Six leads drop from an electrical panel to a drive unit that turns ±95° beneath it. They must hang from a point on the steering axis so that their loop absorbs the turning. Design the support for their clamp.

The datum is the panel's front face (x, forwards), the truck's centreline (y) and the clamp's mid-height (z).

- Steering axis: x 262, y 0.
- Clamp: a block 116 long in x, 20 thick in y and 30 high, centred on that axis. Two M5 x 30 screws cross it in y, at x 212 and 312.
- Panel: M5 threads at y 12 and 34, z 0.
- A motor drive sits on the panel from z 23 upwards, beyond y 24. The battery's top is at z -79.
- Pull of the leads: up to 50 N in any direction.
- Terminals must feel none of it. 200 a year.

The clamp hangs 262 mm from the panel, and the leads tug it sideways each time the drive turns. That is the weak direction of a flat arm. In 6 mm S235, 40 high, 50 N gives 50 x 262 / 240 = 55 MPa and 2 to 3 mm of sway, which a slack loop doesn't notice.

One bend makes the part: an arm 322 long and a flange 62 wide against the panel. The arm runs beside the centreline, its face 10 mm off it, so the 20 mm clamp lies exactly on the steering axis. Both clamp screws go into threads tapped in the arm and need no nuts behind it.

The flange turns towards the panel's threads and has two 5.5 mm holes. At 40 high it stays 3 mm below the motor drive. The blank is laser cut, folded and powder coated.

The model, in CadQuery:

```python
"""Cable arm. Holds the steered drive's leads over the steering axis, so that their slack loop takes up the steering and no terminal feels it.

Here x runs rearwards, with the steering axis at 240 and the panel's front face at 502; y and z are the brief's."""

import cadquery as cq

WALL_X = 520
DRIVE_X = 240
PANEL_GAP = 12
PANEL_T = 6
PANEL_X = WALL_X - PANEL_GAP - PANEL_T
CABLE_ARM_T = 6
CABLE_ARM_Y = (12, 34)
CABLE_CLAMP_PITCH = 100
CABLE_CLAMP_W = 20
CLEAR = {3: 3.4, 4: 4.5, 5: 5.5, 6: 6.6, 8: 9, 10: 11, 12: 13.5, 16: 17.5}  # ISO 273, medium
SIDES = (-1, 1)

back, end = -CABLE_CLAMP_W / 2 - CABLE_ARM_T, DRIVE_X - CABLE_CLAMP_PITCH / 2 - 10
top = CABLE_ARM_Y[1] + 12
inner_x, inner_y = PANEL_X - CABLE_ARM_T, back + CABLE_ARM_T
bend_r = 6

arm = (
    cq.Workplane("XY")
    .polyline([
        (end, back), (PANEL_X, back), (PANEL_X, top),
        (inner_x, top), (inner_x, inner_y), (end, inner_y),
    ])
    .close()
    .extrude(20, both=True)
    .edges("|Z and >X and <Y").fillet(bend_r + CABLE_ARM_T)
    .edges(cq.selectors.NearestToPointSelector((inner_x, inner_y, 0))).fillet(bend_r)
)

panel_holes = (
    cq.Workplane("YZ", origin=(inner_x, 0, 0))
    .pushPoints([(y, 0) for y in CABLE_ARM_Y])
    .circle(CLEAR[5] / 2)
    .extrude(CABLE_ARM_T)
)
clamp_holes = (
    cq.Workplane("XZ", origin=(DRIVE_X, inner_y, 0))
    .pushPoints([(s * CABLE_CLAMP_PITCH / 2, 0) for s in SIDES])
    .circle(5 / 2)
    .extrude(CABLE_ARM_T)
)

result = arm.cut(panel_holes).cut(clamp_holes)
```
